Inside a slotted aluminium leg, something has to give thread to three M6 screws in a row. They hold a bracket against the leg's face, on a robot stand that shakes with every move.

Measured from the leg's end, the screws are at 15, 40 and 65 mm, on the slot's middle line. The slot's mouth is 8.2 mm wide and its lips are 4.5 mm thick, with their back edges at the mouth rounded to a 0.4 mm radius. Behind them the cavity is 20 mm wide down to 6.5 mm from the face, then narrows evenly to 10 mm at 12.2 mm. The slot is open at the leg's end, where a plate closes it, so nothing may stand out there.

The screws reach 10.5 mm below the leg's face. Each is tightened to 6 kN. Make 6,400 a year, for dry indoor use.

One bar for all three screws goes in with a single push and can't turn while they are tightened. I saw it from 12 x 6 mm bright S235 flat, drill and tap it in a jig, and zinc plate it.

The slot sets the section. Pulled up against the lips, a 6 mm bar reaches 10.5 mm deep, where the cavity is still 13 mm wide. The 12 mm bar therefore has 0.5 mm each side. The same depth is where the screws end, so all 6 mm of thread is used.

The length is 70 mm, with threads at the middle and 25 mm either side. It lies from 5 to 75 mm from the leg's end and stays clear of the plate.

The bar overlaps each lip by 1.9 mm and, less the rounded edge, bears on 1.5 mm of it, about 210 mm² in all. Three screws at 6 kN press it there with 86 MPa, which the aluminium lips stand.

The model, in CadQuery:

```python
"""Slot bar. x runs along the slot from the bar's middle, 40 mm from the leg's end; z = 0 is the face that bears on the lips."""

import cadquery as cq

SLOT_BAR = dict(length=70, width=12, thick=6)
LEG_BRACKET = dict(height=80, rows=(15, 40, 65))
TAPPED = 6  # M6, drawn at the thread's nominal diameter

bar = (
    cq.Workplane("XY", origin=(0, 0, -SLOT_BAR["thick"]))
    .box(SLOT_BAR["length"], SLOT_BAR["width"], SLOT_BAR["thick"], centered=(True, True, False))
    .faces(">Z")
    .workplane(origin=(0, 0, 0))
    .pushPoints([(z - LEG_BRACKET["height"] / 2, 0) for z in LEG_BRACKET["rows"]])
    .hole(TAPPED)
)

result = bar
```
